A delta robot's rods hang on balls, and this is the ball with its mounting. It screws into the end of an aluminium bar, Ø14, with an M6 thread 12 mm deep. The ball's centre must stand 14 mm off the bar's end. An open acetal seat, made for a 12 mm ball, sits on it from outside. The seat's holder is 25 mm across, ends 0.5 mm short of the ball's middle, and swings up to 35° any way. A spring presses the seat on with 70 N, and the rod pushes or pulls across the stud with about 170 N, reversing at every pick. Millions of swings, dry, wiped with disinfectant. It has to be tightened with a spanner after the bar is in place. 720 a year.

Acetal running dry lasts only on a hard, smooth ball that doesn't rust. 420 stainless can be hardened and ground, so the stud is turned in one piece, with stock left on the ball for grinding.

The neck is 6 mm, half the ball, and meets it in a 45° cone, so the seat's holder swings clear. Bending there is 170 N × 8.5 mm / 21.2 mm³ = 68 MPa.

The thread would be the weak place if it took the bending alone. A 12 mm collar seats on the bar's end instead. It tips most easily over a spanner flat, 5 mm from the axis. There the rod must overcome 170 × 14 / 5 = 476 N of screw tension, and a tightened M6 holds several times that. Behind the collar a relief of 4.5 mm, with 0.5 mm radii, lets the collar seat fully.

Two flats, 10 mm across, take the spanner. They stop short of the ball, so the running surface is never gripped.

CAD program (CadQuery, mm):

```python
"""Ball stud."""

from math import cos, radians
import cadquery as cq

BALL_D = 12
BALL_OUT = 14
NECK_D = 6
STUD_COLLAR = 12
STUD_FLATS = 10
STUD_THREAD = 10
COLLAR_T, STUD_RELIEF, RELIEF_R = 3.5, (4.5, 2), 0.5  # relief: diameter, width

ball = BALL_D / 2
neck, collar, root, relief = NECK_D / 2, STUD_COLLAR / 2, STUD_RELIEF[0] / 2, STUD_RELIEF[1]
leave = ball * cos(radians(45))  # the neck's cone leaves the ball at 45 degrees

stud = (
    cq.Workplane("XZ")
    .moveTo(0, -STUD_THREAD)
    .lineTo(3 - 0.7, -STUD_THREAD)
    .lineTo(3, -STUD_THREAD + 0.7)
    .lineTo(3, -relief)
    .lineTo(root + RELIEF_R, -relief)
    .tangentArcPoint((root, -relief + RELIEF_R), relative=False)
    .lineTo(root, -RELIEF_R)
    .tangentArcPoint((root + RELIEF_R, 0), relative=False)
    .lineTo(collar - 0.3, 0)
    .lineTo(collar, 0.3)
    .lineTo(collar, COLLAR_T)
    .lineTo(neck, COLLAR_T + 2)
    .lineTo(neck, BALL_OUT - 2 * leave + neck)
    .lineTo(leave, BALL_OUT - leave)
    .threePointArc((ball, BALL_OUT), (0, BALL_OUT + ball))
    .close()
    .revolve(360, (0, 0, 0), (0, 1, 0))
)

# spanner flats
flats = (
    cq.Workplane("XY")
    .rarray(STUD_FLATS + 2, 1, 2, 1)
    .box(2, STUD_COLLAR, BALL_OUT - BALL_D / 2, centered=(True, True, False))
)

result = stud.cut(flats)
```
